A servo motor's shaft seal needs a holder that comes off with three screws, so that the seal can be changed. Take the shaft axis and the motor's front face as datum.

The seal is a standard 14 × 28 × 7 mm ring, pressed in from the front. Behind the front face the motor has a 30 mm bore to centre on. An O-ring lies in a groove in that face, between radius 16.5 and 18 mm, and has to be covered and squeezed. The M2 screws stand at radius 21 mm, at 90°, 210° and 330°, with washers 5 mm across.

The customer's plate leaves a 50 mm bore round the holder, and a coupling turns 9 mm in front of the face. Expect oil from a gearbox and splashed water. We build 50,000 motors a year, with one holder each.

Everything but the screw holes is round and on one axis, so the holder is turned from 6061-T6 tube, and the holes are drilled afterwards.

The boss is 36 mm across and 7 mm high, exactly the seal's width, which leaves 2 mm to the coupling. Its wall round the 28 mm seat is 4 mm thick, stiff enough to press the seal into. A 29 mm mouth leads the seal in. At the bottom the bore narrows to 24 mm, and this 2 mm step stops the seal.

A spigot of 29.96 mm, 1.5 mm long, centres the holder in the motor with 0.04 mm of play. The flange is 1 mm thick and 48 mm across. Between the boss and its rim the 5 mm washers have 0.5 mm to spare on each side, and the rim clears the customer's bore by 1 mm.

CAD program (CadQuery, mm):

```python
"""Seal holder. z = 0 is the motor's front face, and z runs into the motor, so the boss points toward -z."""

import math
import cadquery as cq

LEAD_IN = 0.3
SLIP = 0.04  # play of a spigot, taken off its diameter
CLEAR = {2: 2.4, 2.5: 2.9, 3: 3.4}
SCREW_R = 21  # circle of the holder's screws
FLANGE_BORE = 30
HOLDER_ANGLES = (90, 210, 330)
HOLDER_D, HOLDER_T = 48, 1
BOSS_D, BOSS_H = 36, 7
HOLDER_SPIGOT_L, HOLDER_BORE = 1.5, 24
SEAL_OD, SEAL_W, SEAL_MOUTH = 28, 7, 29  # DIN 3760 14 x 28 x 7, behind a lead-in


def polar(r, angle):
    return r * math.cos(math.radians(angle)), r * math.sin(math.radians(angle))


def on_circle(angles):
    return [polar(SCREW_R, a) for a in angles]


def ring(profile):
    """The solid of revolution of a profile of (radius, z) points."""
    return cq.Workplane("XZ").polyline(profile).close().revolve(360, (0, 0), (0, 1))


HOLDER_OUTSIDE = [(BOSS_D / 2 - LEAD_IN, -BOSS_H), (BOSS_D / 2, LEAD_IN - BOSS_H), (BOSS_D / 2, -HOLDER_T), (HOLDER_D / 2 - 0.2, -HOLDER_T), (HOLDER_D / 2, 0.2 - HOLDER_T), (HOLDER_D / 2, 0)]
HOLDER_SPIGOT = [((FLANGE_BORE - SLIP) / 2, 0), ((FLANGE_BORE - SLIP) / 2, HOLDER_SPIGOT_L - LEAD_IN), ((FLANGE_BORE - SLIP) / 2 - LEAD_IN, HOLDER_SPIGOT_L)]
HOLDER_INSIDE = [(HOLDER_BORE / 2, HOLDER_SPIGOT_L), (HOLDER_BORE / 2, SEAL_W - BOSS_H), (SEAL_OD / 2, SEAL_W - BOSS_H), (SEAL_OD / 2, 1.4 - BOSS_H), (SEAL_MOUTH / 2, -BOSS_H)]

screw_holes = (
    cq.Workplane("XY")
    .pushPoints(on_circle(HOLDER_ANGLES))
    .circle(CLEAR[2] / 2)
    .extrude(HOLDER_T, both=True)
)
holder = ring(HOLDER_OUTSIDE + HOLDER_SPIGOT + HOLDER_INSIDE).cut(screw_holes)

result = holder
```
